A lithium pouch cell lies on the painted steel floor of a desktop sound card, under the circuit board. We need whatever holds it there: 200,000 a year.

Measure from the cell's centre, on the floor. The cell is 61 mm in x, 37 mm in y and 5 mm thick, and weighs 22 g. The board's underside is 7 mm above the floor; leave at least 1 mm over the cell, since pouches swell with age.

A 4.2 mm standoff is centred at (−2, −22) and another at (−43, 21). Beyond the cell's left end the floor is free to x −65 for y within ±15.

The card travels in bags, so the cell must not shift. At end of life a recycler, with the board out, must free it without prying, heat or a blade near the foil.

Prying is what punctures pouches, so the cell sits on double-sided stretch-release foam tape. Pulling the tape sideways lets go of both faces.

The tape is 0.5 mm thick, which leaves 7 − 5 − 0.5 = 1.5 mm above the cell. The body is 64 x 39 mm, a little larger than the cell on every side, so no edge of the foil rests on the steel. Its front edge passes the nearer standoff with 0.4 mm to spare.

A 20 x 20 mm tab without adhesive extends from the left end into the free floor, big enough for finger and thumb. All corners have a 2 mm radius, also where the tab joins the body, because a sharp inner corner would start a tear just when the tape is pulled.

A steel-rule die cuts the outline in one stroke. The cell's weight is only 0.2 N, on some 1,900 mm² of adhesive once the pouch's rounded edges and end are left out.

CAD program (FreeCAD, mm):

```python
"""Cell pad."""

import FreeCAD as App
import Part
from FreeCAD import Vector

PAD_L, PAD_W, PAD_T, PAD_R, PAD_TAB = 64, 39, 0.5, 2, (20, 20)  # stretch-release tape: a pull on its dry tab frees the cell

tab = Part.makeBox(PAD_TAB[0], PAD_TAB[1], PAD_T, Vector(-PAD_L / 2 - PAD_TAB[0], -PAD_TAB[1] / 2, 0))

pad = Part.makeBox(PAD_L, PAD_W, PAD_T, Vector(-PAD_L / 2, -PAD_W / 2, 0))
pad = pad.fuse(tab).removeSplitter()
upright = [e for e in pad.Edges if e.BoundBox.ZLength > PAD_T / 2]
pad = pad.makeFillet(PAD_R, upright)

result = pad
Part.show(result)
```
